Two equal rails guide the sliding jaws of an electric gripper. Datum is the mounting plate's face, on the gripper's centre line, with x along the jaws' travel. The jaw carriers are hardened-and-tempered steel, 18 mm wide, with a groove in each side from z = 8.47 to 11.53 mm whose root lies 6.95 mm from the centre. The plate offers a locating edge 0.5 mm high at y = 9.3 mm and M1.6 threads at x = ±10, y = 12 mm. Racks below the carriers reach out to y = 7.8 mm, and the gripper's outline is 55 × 29 mm. A knock on a finger lifts one rail with 170 N over 13.5 mm of its length. Jaws cycle all day in grease, so wear matters; 3,000 rails are needed a year.

Wear decides the material: C45 steel, milled, with the sliding lip induction hardened and ground, then blackened.

The section is a wall with a lip at its top. The wall's inner face, at y = 9.3 mm, stands against the plate's edge, which keeps the rail straight and leaves 1.5 mm to the racks. The lip reaches in to y = 7 mm and is 3 mm thick, from z = 8.5 to 11.5 mm. In the 3.06 mm groove that gives 0.06 mm of play, and 0.05 mm at the root.

The lip has strength to spare. The carrier bears on it about 1.3 mm from the wall, so 170 N gives 6 × 170 × 1.3 / (13.5 × 3²) = 11 MPa.

The screws are the weak spot. The rail tips about its outer bottom edge, 6.5 mm from the load and 2.5 mm from the screws, which together are pulled with 170 × 6.5 / 2.5 = 442 N. With a jaw near the rail's end, one screw may take nearly all of that. An M1.6 screw of stainless A2-70 yields at 1.27 mm² × 450 MPa = 570 N, so it holds with a reserve of 1.3, and no weaker grade will do.

The rail runs the gripper's whole 55 mm, to hold the jaws as far out as possible. Two M1.6 screws go down through it, with their heads in counterbores 2 mm deep, 0.4 mm below the top. A 0.4 mm chamfer on the lip's upper edge helps it into the grooves when the rail is pushed in from the side.

The part in CadQuery (millimetres):

```python
"""Guide rail. Its lip is hardened, and ground on three sides."""

import cadquery as cq

CLEAR = {1.6: 1.8, 2: 2.4, 2.5: 2.9, 3: 3.4, 4: 4.5, 6: 6.6}
GRIP_WIDTH = 55
GRIP_DEPTH = 29
GRIP_EDGE = 1
GUIDE = 11.5
RAIL_SCREWS = [(-10, 12), (10, 12)]
RAIL_WALL = 9.3
RAIL_EDGE = 7
RAIL_LIP = 3
RAIL_LEAD_IN = 0.4

LIP_Z, RAIL_SCREW_SEAT = GUIDE - RAIL_LIP, GUIDE - 2

rail = (
    cq.Workplane("YZ")
    .polyline([
        (RAIL_WALL, 0),
        (GRIP_DEPTH / 2, 0),
        (GRIP_DEPTH / 2, GUIDE),
        (RAIL_EDGE + RAIL_LEAD_IN, GUIDE),
        (RAIL_EDGE, GUIDE - RAIL_LEAD_IN),
        (RAIL_EDGE, LIP_Z),
        (RAIL_WALL, LIP_Z),
    ])
    .close()
    .extrude(GRIP_WIDTH / 2, both=True)
    .edges("|Z and >Y")
    .chamfer(GRIP_EDGE)
    .faces(">Z")
    .workplane(origin=(0, 0, GUIDE))
    .pushPoints(RAIL_SCREWS)
    .cboreHole(CLEAR[1.6], 3.3, GUIDE - RAIL_SCREW_SEAT)
)

result = rail
```
